A spring-loaded polisher hangs under a fixed plate on four rods and floats 12 mm up and down. The two front rods guide it; the two rear rods, 104 mm behind, only carry springs and end stops, and their places may be out by 0.2 mm. This part sits in the floating plate round a rear rod. The plate is 12 mm thick with a reamed 8 mm hole, and the rod is 5.92 mm thick. At the bottom of the float the plate's top is 45 mm below the fixed plate, and a 9 mm washer on the rod lies 63 mm below the fixed plate. A spring of 8.6 mm inside diameter stands on the plate round the rod. The part must stop the float at both ends, under up to 100 N, in dust. Each year takes 600.

This bush must not guide, or it would fight the front pair. Its 6.5 mm bore clears the rod by 0.29 mm all round, more than the 0.2 mm error in the rods' places. It is turned from phosphor bronze, which won't seize on the steel rod if they do touch.

Both end stops are built in. Below the plate a head, 12 mm across and 6 mm high, rests on the washer at the bottom of the float. Above it a neck rises 33 mm inside the spring and meets the fixed plate after 45 - 33 = 12 mm of travel. The neck is 7.9 mm across and leaves the spring 0.35 mm all round. Its chamfered end has 11 mm² of contact, so 100 N on one bush gives 9 MPa. The part in the plate is 8.04 mm, a press fit, and the head stops it from being pushed up through the hole.

The model, in CadQuery:

```python
"""Rear bush. z = 0 is the floating plate's underside, 57 mm below the fixed plate at the bottom of the float; z points up."""

import cadquery as cq

GRIP = 0.04  # the press fit of the bushes

TOOL_T = 12
FLOAT_GAP = 45
FLOAT_TRAVEL = 12
BUSH_D, BUSH_HEAD, BUSH_L = 8, 6, TOOL_T + FLOAT_GAP - FLOAT_TRAVEL
BUSH = [(6, -BUSH_HEAD), (6, 0), ((BUSH_D + GRIP) / 2, 0), ((BUSH_D + GRIP) / 2, TOOL_T - 0.5), (3.95, TOOL_T), (3.95, BUSH_L - 0.8), (3.75, BUSH_L)]
REAR_BUSH_BORE = 6.5
hole = REAR_BUSH_BORE

result = (
    cq.Workplane("XZ")
    .polyline([*BUSH, (hole / 2, BUSH_L), (hole / 2, -BUSH_HEAD)])
    .close()
    .revolve(360, (0, 0, 0), (0, 1, 0))
)
```
